- Each stern leg of the boat is two 3 mm aluminium plates, 44 mm apart. This part stands between them and makes them work as one beam against fore-and-aft load.
- Datum: the stern foot's axis, measured up along the leg. The leg leans 36° inboard from upright.
- M6 screws enter from both plates at 92, 167, 242, 332 and 422 mm. At the last three, the front screws also hold the leg to the box.
- Worst load: 340 N fore and aft at the foot, when a thruster runs aground.
- The plates are open trusses, so spray reaches everything between them.
- Weight counts, as four people carry the boat.
- Needed: 50 a year.

Left alone, two 3 mm plates would each bend like a ruler. Joined, they are the flanges of a beam 47 mm deep between their middles, and this part is its web. Below the box the shear along each joint is 340/47 = 7.2 N per mm, or about 0.54 kN on a screw at 75 mm pitch. Behind the box the screws stand 90 mm apart, and the bending moment dies out between the first and the last of them: the shear there is about 340 × 242/180 = 457 N, which is 9.7 N per mm, or about 0.9 kN on the middle screw. An M6 takes that easily.

It is milled from 6061-T6 bar, 344 × 44 × 12 mm. The 12 mm is for the threads: an M6 in the edge keeps 3 mm of metal on each side. Between the screws that thickness is wasted, so four pockets go in from one face and leave a 2 mm floor, 3 mm edges and a 14 mm post at each screw. The floor sees about 5 MPa in shear. All pockets open the same way, with 8 mm corners for a stout cutter. That side must face down and inboard in the leaning leg, so that spray runs out; the part also screws in the other way up, and then every pocket holds water. Each thread is 15 mm deep, and opposite holes do not meet.

CAD program (build123d, mm):

```python
"""Stern web, about its own middle, which lies 257 mm up the leg from the stern foot's axis. x runs up the leg, y from plate to plate; the pockets open toward +z, which looks down and inboard in the boat."""

from build123d import *

SIDES = (-1, 1)  # toward one plate, toward the other
UP = (0, 0, 1)
PITCH = {3: 0.5, 4: 0.7, 5: 0.8, 6: 1, 8: 1.25, 10: 1.5}
ARCH_GAP = 44
LEG_SCREWS = (92, 167, 242, 332, 422)
LEG_WEB_T = 12
LEG_WALL = (2, 3, 14)
LEG_MIDDLE = (LEG_SCREWS[0] + LEG_SCREWS[-1]) / 2


def facing(point, way, x_dir=None):
    """The place at point whose z looks that way."""
    return Plane(point, x_dir=x_dir, z_dir=way).location


def cut_round(outline, spots, face):
    """Cuts a hole of that (radius, depth) outline at each spot of a face that looks the given way."""
    tool = Solid.revolve(Face(Wire.make_polygon([(r, 0, -z) for r, z in [(0, outline[0][1]), *outline, *[(0, outline[-1][1])] * bool(outline[-1][0])]])), 360, Axis.Z)
    add([facing(spot, face) * tool for spot in spots], mode=Mode.SUBTRACT)


def tapped(d, depth, spots, face=UP):
    """A blind thread; the tap drill goes three pitches deeper and ends in its point."""
    core, end = (d - PITCH[d]) / 2, depth + 3 * PITCH[d]
    cut_round([(d / 2, 0), (d / 2, depth), (core, depth), (core, end), (0, end + 0.6 * core)], spots, face)


(floor, flange, post), screws = LEG_WALL, [run - LEG_MIDDLE for run in LEG_SCREWS]
with BuildPart() as part:
    Box(screws[-1] - screws[0] + post, ARCH_GAP, LEG_WEB_T)
    with BuildSketch(Plane.XY.offset(floor - LEG_WEB_T / 2)):
        for a, b in zip(screws, screws[1:]):
            with Locations(((a + b) / 2, 0)):
                RectangleRounded(b - a - post, ARCH_GAP - 2 * flange, 8)
    extrude(amount=LEG_WEB_T, mode=Mode.SUBTRACT)
    for e in SIDES:
        tapped(6, 15, [(x, e * ARCH_GAP / 2, 0) for x in screws], (0, e, 0))

result = part.part
```
